Crews take the trim router out of this tool several times a day, by hand. Design the clamp that holds its 69 mm barrel. Datum: the barrel's axis and lower end, x right, y to the rear.

A carriage stands behind, with a flat face at y 43, 40 mm wide. Its M3 screws arrive at x ±16.5, heights 27.5 and 36.5. A ledge above has its underside at height 80, with an M3 screw at x 0, y 39. Keep above height 15.

A cam lever closes the clamp. Its M4 draw bolt runs front to rear at x 41.2, height 50, and pulls about 500 N over 0.49 mm. The cam presses forward on a 10 mm washer whose front face lies at y 10.5. The shut lever comes to rest against the clamp at x 45.5, y 3.5.

The cutter sees 50 N sideways and 100 N vertically. Ten a year.

A slit ring grips the barrel all round and opens by itself when the lever is released. I mill it from a block of 6061-T6, so that bore and rear face are true to each other. A 69 mm bore would leave a 69 mm barrel no clearance, so it would stick. The open ring's bore is therefore a finished 69.05 to 69.10 mm, drawn at 69.075, which the lever can still take up.

The ring is 60 mm tall, for a long hold against the side load, and its wall is 2.96 mm, thin enough to flex. The bolt's 0.49 mm closes the 1.6 mm slit by about 0.46 mm at the ring, which takes 0.46 / π = 0.146 mm off the diameter. Up to 0.10 mm of that takes up the clearance, so at least 0.045 mm is left to squeeze the barrel. The bolt pulls 5.2 mm outside the middle of the wall, which bends it: 500 × 5.2 / 88 = 30 MPa if the whole height shares the load. Beside the lugs it's more, as they are only 16 mm high: if that much wall took it all, 500 × 5.2 / 23.4 = 111 MPa, still under half the 240 MPa at which 6061-T6 yields.

Two lugs, 16 mm high, carry the draw bolt in a 4.8 mm hole. A 10.5 mm spot face seats the washer, and the rear lug's outer side at 45.5 mm stops the lever.

At the back, a 42 mm wide pad fills the space to the carriage. It's thick enough for four blind M3 threads, 6 mm deep, that don't reach the bore. Its top takes the ledge's screw.

The model, in build123d:

```python
"""Spindle clamp. The origin lies on the barrel's axis, 34 mm below the barrel's lower end."""

from build123d import *

PITCH = {2: 0.4, 2.5: 0.45, 3: 0.5, 4: 0.7, 5: 0.8, 8: 1.0}
CLAMP_THREAD = 6
LIP_THREAD = 7
LEAD_IN = 0.4
PAD_Y = 43
LIP_SCREW_Y = 39
FORK_Z = 58
FORK_H = 16
LEG_X = 16.5
FORK_SCREWS = [(s * LEG_X, FORK_Z + FORK_H / 2 + k * 4.5) for s in (1, -1) for k in (1, -1)]
BORE_D, CLAMP_D, CLAMP_Z, CLAMP_H = 69.075, 75, 54, 60  # takes the 69 mm barrel of a trim router; the open bore is finished to 69.05 to 69.10
CLAMP_TOP, BOLT_Z = CLAMP_Z + CLAMP_H, CLAMP_Z + CLAMP_H / 2
CLAMP_PAD_W, CLAMP_BLEND, SLIT_W = 42, 4.2, 1.6
LUG_X, LUG_Y, LUG_H, LUG_SPOT, LUG_SPOT_D = 45.5, (-15, 11), 16, 0.5, 10.5
BOLT_X = 41.2
BOLT_HOLE = 4.8
UP = (0, 0, 1)
BACK = (0, 1, 0)
UNDER = (Align.CENTER, Align.CENTER, Align.MAX)


def aim(point, way):
    return Plane(point, z_dir=way).location


def at_z(z, spots, way=UP):
    return [aim((x, y, z), way) for x, y, *_ in spots]


def at_y(y, spots, way=BACK):
    return [aim((x, y, z), way) for x, z in spots]


def drill(places, d, depth):
    with Locations(*places):
        Cylinder(d / 2, depth, align=UNDER, mode=Mode.SUBTRACT)


def sink(places, d, depth=None):
    """A 90 degree countersink or lead-in, d across at the face."""
    depth = depth or d / 2 - 1
    with Locations(*places):
        Cone(d / 2 - depth, d / 2, depth, align=UNDER, mode=Mode.SUBTRACT)


def core_depth(d, thread):
    return thread + 3 * PITCH[d]


def tap_blind(places, d, thread):
    drill(places, d, thread)
    drill(places, d - PITCH[d], core_depth(d, thread))


def seat(places, d, depth):
    drill(places, d, depth)
    sink(places, d + 2 * LEAD_IN, LEAD_IN)


def outline(corners, plane=Plane.XY):
    """A polygon from corners (u, v) or (u, v, radius)."""
    with BuildSketch(plane) as sketch:
        points = [c[:2] for c in corners]
        area = sum(a[0] * b[1] - a[1] * b[0] for a, b in zip(points, points[1:] + points[:1]))
        Polygon(*(points if area > 0 else points[::-1]), align=None)
        for u, v, r in (c for c in corners if len(c) == 3 and c[2] > 0):
            fillet(sketch.vertices().sort_by_distance((u, v, 0))[0], r)
    return sketch.sketch


def both_sides(half):
    return half + [(-c[0], *c[1:]) for c in reversed(half)]


def inner_corners(sketch):
    """The sharp corners of a sketch's outer edge that point inward."""
    face, found = sketch.faces()[0], []
    for vertex in face.outer_wire().vertices():
        round_it = [Vector(vertex) + Vector(0.2, 0).rotate(Axis.Z, 10 * k + 1) for k in range(36)]
        if sum(face.is_inside(p) for p in round_it) > 19:
            found.append(vertex)
    return found


def level(z):
    return Plane.XY.offset(z)


def block(x, y, z, mode=Mode.ADD):
    """A box between the given pairs of coordinates."""
    with Locations((min(x), min(y), min(z))):
        Box(abs(x[1] - x[0]), abs(y[1] - y[0]), abs(z[1] - z[0]), align=Align.MIN, mode=mode)


def wide(width):
    return -width / 2, width / 2


with BuildPart() as clamp:
    with BuildSketch(level(CLAMP_Z)) as ring:
        Circle(CLAMP_D / 2)
        add(outline(both_sides([(CLAMP_PAD_W / 2, 0), (CLAMP_PAD_W / 2, PAD_Y, 1)])))
        fillet(inner_corners(ring), 2 * CLAMP_BLEND)
    extrude(amount=CLAMP_H)
    with BuildSketch(level(BOLT_Z)) as lugs:
        Circle(CLAMP_D / 2)
        add(outline([(0, LUG_Y[0]), (LUG_X, LUG_Y[0], 0.5), (LUG_X, LUG_Y[1], 0.5), (0, LUG_Y[1])]))
        fillet(inner_corners(lugs), CLAMP_BLEND)
    extrude(amount=LUG_H / 2, both=True)
    seat(at_z(CLAMP_TOP, [(0, 0)]), BORE_D, CLAMP_H)
    block((0, LUG_X), wide(SLIT_W), (CLAMP_Z, CLAMP_TOP), Mode.SUBTRACT)
    drill(at_y(LUG_Y[1], [(BOLT_X, BOLT_Z)]), BOLT_HOLE, LUG_Y[1] - LUG_Y[0] + CLAMP_BLEND)
    drill(at_y(PAD_Y, [(BOLT_X, BOLT_Z)]), LUG_SPOT_D, PAD_Y - LUG_Y[1] + LUG_SPOT)
    tap_blind(at_y(PAD_Y, FORK_SCREWS), 3, CLAMP_THREAD)
    tap_blind(at_z(CLAMP_TOP, [(0, LIP_SCREW_Y)]), 3, LIP_THREAD)

result = clamp.part
```
